Two stages of a prosthetic hand's gearbox use the same planet, three to a stage, so 6,000 are needed a year.

In each stage it runs between a steel sun of 12 teeth (profile shift +0.3) and a steel ring of 60 teeth (shift -0.3), all module 0.4 with a 20° pressure angle. Its centre is 7.2 mm from the stage's axis. It turns on a fixed, hardened pin of 2.5 mm, and has 2.2 mm of axial room between two flat faces.

The fast stage turns it on its pin at about 4,300 rpm with little load. The slow stage loads the pin with up to 29 N when the hand is forced open. Grease is packed in once, for life.

The teeth follow from the neighbours: (60 - 12) / 2 = 24, with a shift of -0.3 to match the sun's +0.3 at a 7.2 mm centre distance.

The open choice is the bearing. A bush or needles would add a part to each of 6,000 gears. I make the whole gear of phosphor bronze instead, which runs directly on the hardened pin. At 29 N the pressure is 29 / (2.5 × 2) = 6 MPa, and at 4,300 rpm the rubbing speed is under 0.6 m/s.

Each tooth contact carries half the pin's load, 14.5 N. With a form factor of 0.3 that bends the tooth with 14.5 / (2 × 0.4 × 0.3) = 60 MPa, which bronze takes.

The gear is 2 mm wide, leaving 0.2 mm of play, and its bore is reamed to 2.54 mm. Plain flat sides let blanks be turned, reamed and hobbed simply.

CAD program (build123d, mm):

```python
"""Planet gear."""

from math import acos, cos, pi, radians, sin, tan
from build123d import *

RUN = 0.04
PRESSURE_ANGLE = radians(20)
MODULE = 0.4
BACKLASH = 0.03
PLANET = (24, -0.3)
PLANET_W = 2
PLANET_PIN = (2.5, 4)


def tooth_ring(teeth, flank, root=None):
    """A toothed outline. flank: three points (radius, half angle) from foot to tip; root: the radius in the middle of a gap."""
    def at(r, angle):
        return r * cos(angle), r * sin(angle)

    (foot, wide), (tip, narrow), half = flank[0], flank[-1], pi / teeth
    with BuildSketch(mode=Mode.PRIVATE) as sketch:
        with BuildLine():
            for mid in (2 * half * k for k in range(teeth)):
                for side in (-1, 1):
                    ThreePointArc(*(at(r, mid + side * angle) for r, angle in flank))
                ThreePointArc(at(tip, mid - narrow), at(tip, mid), at(tip, mid + narrow))
                ThreePointArc(at(foot, mid + wide), at(root or foot, mid + half), at(foot, mid + 2 * half - wide))
        make_face()
    return sketch.sketch


def gear_outline(gear, backlash=BACKLASH, addendum=1, dedendum=1.25):
    """An involute spur gear with a tooth on +X."""
    teeth, shift = gear
    pitch = MODULE * teeth / 2
    base, root, tip = pitch * cos(PRESSURE_ANGLE), pitch + MODULE * (shift - dedendum), pitch + MODULE * (shift + addendum)

    def half_angle(r):
        roll = acos(min(base / r, 1))
        return (pi / 2 + 2 * shift * tan(PRESSURE_ANGLE) - backlash / MODULE) / teeth + tan(PRESSURE_ANGLE) - PRESSURE_ANGLE - tan(roll) + roll

    foot = root + 0.2 * MODULE * (dedendum > 1)  # the gap's floor is rounded
    return tooth_ring(teeth, [(r, half_angle(r)) for r in (foot, (foot + tip) / 2, tip)], root)


gear = PLANET
width = PLANET_W
bore = PLANET_PIN[0] + RUN

with BuildPart() as wheel:
    extrude(gear_outline(gear), width, dir=(0, 0, 1))
    if bore:
        Hole(bore / 2)

result = wheel.part
```
